- Holds and shields a camera, and tilts with it 65° up and 25° down.
- Datum: tilt axis, on the head's middle line.
- Right side: a servo arm drives the hood from outside. Its hub, 7 across, begins 21 out and is 1.5 deep; M2 holes 8.5 and 13.5 from the axis.
- Left side: a fixed bush, 6.9 across, free between a washer at 20.5 and a flange at 23.
- Between them stands a yoke, from 18.5 left to 8 right, reaching 12 ahead of the axis.
- Camera: 32 mm square board on 3 mm spacers, M2 holes 28 apart, lens holder 14 square with side ears 23 x 4 overall. Lens level with the axis; a lead plugs into the board's back.
- A deck lies 37.5 below the axis.
- Load: 0.2 N m at stall. 500 a year.

Six folds in one 1.5 mm sheet of aluminium 5052-H32 make camera plate, brow, roof, eaves and cheeks. It is laser-cut and anodised.

The cheeks lie from 21 to 22.5 mm out. On the right that puts the arm flat on the cheek with its hub in a 7.5 mm hole. On the left it leaves 0.5 mm to the washer and to the flange, and a 7 mm hole turns on the bush.

The camera plate's front is 25 mm ahead of the axis. Behind sheet, spacers and board, 6.9 mm remain to the yoke for the camera's socket and lead. The plate has a 15 mm square window, with a 24 x 5 slot across it for the holder's ears.

No corner of the cheeks is more than 30 mm from the axis, so they clear the deck at every angle. Screw holes and pivots are drilled in a jig after folding, which keeps both sides in line.

CAD program (FreeCAD, mm):

```python
"""Camera hood. Camera plate, brow, roof and two cheeks; the tilt axis is y."""

import FreeCAD as App
import Part
from FreeCAD import Vector
from math import atan2, cos, degrees, dist, radians, sin, tan

T = BEND_R = 1.5  # every bend has an inside radius of one thickness
CORNER = T + BEND_R
M2_CLEAR = 2.2
CLINCH_HOLE = 4.2
HUB_HOLE = 7.5
ARM_REACH = 13.5
TILT_ARM_SCREWS = (8.5, ARM_REACH)
HOOD_FRONT, HOOD_TOP, HOOD_BROW, HOOD_REAR, HOOD_CHIN = 25, 24.5, 7, 15, 16.5
HOOD_W, HOOD_ROOF_W, HOOD_EAVE = 22.5, 18, 55
CHEEK = [(17, 11), (7.5, 3.5), (21, -22), (-5, -22), (-13, -12), (-13, 5)]
CHEEK_NECK, CHEEK_HOLE = (1, 16.5), (7, -13.5)
CAMERA_HOLES = 28
LENS_HOLDER = 14
HOLDER_EARS = (23, 4, 6)
BUSH_D = 7


def polar(length, angle):
    return length * cos(radians(angle)), length * sin(radians(angle))


def grid(width, depth, x=0, y=0):
    return [(x + i * width / 2, y + j * depth / 2) for i in (-1, 1) for j in (-1, 1)]


def mirrored(corners):
    """The corners of a right half, and after them those of the left."""
    return [*corners, *((-x, *rest) for x, *rest in reversed(corners) if x)]


def outline(corners):
    """A face through corners (x, y), or (x, y, radius) where they are rounded."""
    points = [Vector(c[0], c[1], 0) for c in corners]
    turns = []
    for i, (x, y, *radius) in enumerate(corners):
        if radius:
            r = radius[0]
            back = (points[i - 1] - points[i]).normalize()
            ahead = (points[(i + 1) % len(points)] - points[i]).normalize()
            half_angle = back.getAngle(ahead) / 2
            start = points[i] + back * (r / tan(half_angle))
            crest = points[i] + (back + ahead).normalize() * (r / sin(half_angle) - r)
            end = points[i] + ahead * (r / tan(half_angle))
            turns.append((start, crest, end))
        else:
            turns.append((points[i],))
    edges = []
    for i, turn in enumerate(turns):
        edges.append(Part.LineSegment(turns[i - 1][-1], turn[0]).toShape())
        if len(turn) == 3:
            edges.append(Part.Arc(*turn).toShape())
    return Part.Face(Part.Wire(edges))


def sheet(corners):
    return outline(corners).extrude(Vector(0, 0, T))


def placed(shape, place):
    return shape.transformed(place.toMatrix())


def setback(angle, radius=CORNER):
    """From the sharp corner of a fold to where its radius begins."""
    return radius * tan(radians(angle / 2))


def bend(face, a, b, angle):
    """Edge flange: bends the sheet that lies on face, right of its edge a-b, toward +z by angle.

    Gives the bend and the place of the next flat: x runs from a to b about their middle, y away from the bend.
    """
    heading = degrees(atan2(b[1] - a[1], b[0] - a[0]))
    edge = face * App.Placement(Vector((a[0] + b[0]) / 2, (a[1] + b[1]) / 2, 0), App.Rotation(Vector(0, 0, 1), heading))
    height = 2 * T if angle > 0 else -T
    x = dist(a, b) / 2
    section = Part.Face(Part.makePolygon([
        Vector(-x, 0, 0), Vector(x, 0, 0), Vector(x, 0, T), Vector(-x, 0, T), Vector(-x, 0, 0)]))
    fold = section.revolve(Vector(0, 0, height), Vector(1 if angle > 0 else -1, 0, 0), abs(angle))
    turn = App.Placement(Vector(0, 0, 0), App.Rotation(Vector(1, 0, 0), angle), Vector(0, 0, height))
    return placed(fold, edge), edge * turn


def hole(spot, diameter, direction):
    """A hole along y through the cheek on one side."""
    return Part.makeCylinder(diameter / 2, HOOD_W, Vector(spot[0], 0, spot[1]), Vector(0, direction, 0))


TILT_ARM_HEADING = 235

roof, half = App.Placement(Vector(0, 0, HOOD_TOP - T), App.Rotation()), HOOD_ROOF_W - setback(HOOD_EAVE)
front = HOOD_BROW - HOOD_FRONT + setback(45)
slant = (HOOD_W - HOOD_ROOF_W) / cos(radians(HOOD_EAVE))
eave_length = slant - setback(HOOD_EAVE) - setback(90 - HOOD_EAVE)
cheek_top = HOOD_TOP - slant * sin(radians(HOOD_EAVE)) - setback(90 - HOOD_EAVE)
brow_length = HOOD_BROW / sin(radians(45)) - 2 * setback(45)
middle, plate_top = (front + HOOD_REAR) / 2, HOOD_TOP - HOOD_BROW - setback(45)
neck = [(x - middle, eave_length) for x in CHEEK_NECK]

# Eave and cheek
eave_bend, eave = bend(roof, (front, half), (HOOD_REAR, half), -HOOD_EAVE)
eave_flat = placed(sheet([(front - middle, 0), (HOOD_REAR - middle, 0), *neck[::-1]]), eave)
cheek_bend, _ = bend(eave, *neck, HOOD_EAVE - 90)
cheek = placed(
    sheet([*((x, cheek_top) for x in CHEEK_NECK), *((*corner, 1) for corner in CHEEK)]),
    App.Placement(Vector(0, HOOD_W, 0), App.Rotation(Vector(1, 0, 0), 90)))
side = eave_bend.multiFuse([eave_flat, cheek_bend, cheek])
other_side = side.mirror(Vector(0, 0, 0), Vector(0, 1, 0))

side = side.cut([
    hole((0, 0), HUB_HOLE, 1),
    hole(CHEEK_HOLE, CLINCH_HOLE, 1),
    *[hole(polar(reach, TILT_ARM_HEADING), M2_CLEAR, 1) for reach in TILT_ARM_SCREWS],
])
other_side = other_side.cut(hole((0, 0), BUSH_D, -1))

# Roof and brow
roof_flat = Part.makeBox(HOOD_REAR - front, 2 * half, T, Vector(front, -half, HOOD_TOP - T))
brow_bend, brow = bend(roof, (front, -half), (front, half), -45)
brow_flat = placed(sheet(mirrored([(half, 0), (HOOD_ROOF_W, brow_length)])), brow)

# Camera plate
plate_bend, plate_place = bend(brow, (-HOOD_ROOF_W, brow_length), (HOOD_ROOF_W, brow_length), -45)
plate = sheet(mirrored([(HOOD_ROOF_W, 0), (HOOD_ROOF_W, plate_top + HOOD_CHIN, 2)]))

w = (LENS_HOLDER + 1) / 2
window = sheet(mirrored([(w, plate_top - w, 1), (w, plate_top + w, 1)]))

r = (HOLDER_EARS[1] + 1) / 2
x = (HOLDER_EARS[0] + 1) / 2 - r
low, high = plate_top - r, plate_top + r
slot = Part.Face(Part.Wire([
    Part.LineSegment(Vector(-x, low, 0), Vector(x, low, 0)).toShape(),
    Part.Arc(Vector(x, low, 0), Vector(x + r, plate_top, 0), Vector(x, high, 0)).toShape(),
    Part.LineSegment(Vector(x, high, 0), Vector(-x, high, 0)).toShape(),
    Part.Arc(Vector(-x, high, 0), Vector(-x - r, plate_top, 0), Vector(-x, low, 0)).toShape(),
])).extrude(Vector(0, 0, T))

plate = plate.cut(window).cut(slot)
for spot in grid(CAMERA_HOLES, CAMERA_HOLES, 0, plate_top):
    plate = plate.cut(Part.makeCylinder(M2_CLEAR / 2, T, Vector(*spot, 0)))
plate = placed(plate, plate_place)

hood = roof_flat.multiFuse([side, other_side, brow_bend, brow_flat, plate_bend, plate])

result = hood.removeSplitter()
Part.show(result)
```
